Here's a tiny one. A switch feels for the floor through a flat plate, and I need the piece that joins the plate to the switch's plunger. Datum: the plate's top face, on the plunger's axis. The plate is 1.5 mm thick ABS with a 4.2 mm hole on that axis, and it reaches up to 24 mm to one side. The plunger is a 3 mm plastic pin pointing down, and its end sits 1.6 mm above the datum. The switch's case is 6.6 mm above the datum at rest and comes 2.4 mm closer when the plunger is fully in; your piece must not touch it even then. The floor may push with up to 5 N at the plate's far end. One a year.

Height is the tight dimension. With the plunger fully in, only 4.2 mm is left between plate and case, so the pad is 4.0 mm high.

The plunger goes into a 3.1 mm socket, 2.4 mm deep, with room for glue and 1.6 mm of solid floor beneath it. Underneath, a 4 mm peg, 1.2 mm long, centres the plate and stays inside its 1.5 mm thickness, so nothing sticks out toward the floor.

A push at the plate's far end tries to tilt it, 5 N x 24 mm = 0.12 N m, so the pad spreads to a 13 mm base, glued to the plate. Its side is gently waisted. Nylon powder printing suits one small piece with features on both ends.

CAD program (CadQuery, mm):

```python
"""Probe pad."""

import math
import cadquery as cq

GLUE = 0.1
BOARD_T = 1.6
MAST_RAKE = 5.5
ARM_X = 58.5
LIMIT_BOSS = 2.5
LIMIT_CASE = (12.8, 5.8, 6.5)
PLUNGER_D = 3
PLUNGER_OUT = 5
PLUNGER_TRIP = 0.5
LIMIT_H = BOARD_T + LIMIT_CASE[2] + PLUNGER_OUT
SWING_X = 69
SWING_Y = 12
PIVOT_RIM_T = 0.8
LOW_LINK_Z = (9, 15)
LOW_ARM_T = 6
LOW_PIVOT_Z = LOW_LINK_Z[0] - PIVOT_RIM_T
NOZZLE_GAP = 0.3
PROBE_T = 1.5
PAD_D = 16
PAD_SOCKET = 2.4
PEG_D, PEG_H = 4, 1.2  # centres the plate on the pad
PEN_AT = (39, -26, -13)

RAKE = math.radians(MAST_RAKE)
AHEAD, AXIS = (math.cos(RAKE), 0, math.sin(RAKE)), (-math.sin(RAKE), 0, math.cos(RAKE))  # level and plumb, in the mast's frame
PLUMB = cq.Plane(origin=(SWING_X - ARM_X, SWING_Y, 0), xDir=AHEAD, normal=AXIS)
PROBE_Z = PLUMB.toLocalCoords(cq.Vector(*PEN_AT)).z - NOZZLE_GAP - PLUNGER_TRIP
FLOOR_BOARD_Z = LOW_PIVOT_Z - LOW_ARM_T - LIMIT_BOSS
PAD_H = FLOOR_BOARD_Z - LIMIT_H + PAD_SOCKET - PROBE_Z - PROBE_T

r = PAD_D / 2 - 1.5
pad = (
    cq.Workplane("XZ")
    .polyline([(0, -PEG_H), (PEG_D / 2, -PEG_H), (PEG_D / 2, 0), (r, 0), (r + 0.4, 0.2 * PAD_H), (r - 1, 0.5 * PAD_H), (r, 0.8 * PAD_H), (r - 0.6, PAD_H), (0, PAD_H)])
    .close()
    .revolve(360, (0, 0), (0, 1))
    .faces(">Z")
    .workplane(origin=(0, 0, PAD_H))
    .hole(PLUNGER_D + GLUE, PAD_SOCKET)
)

result = pad
```
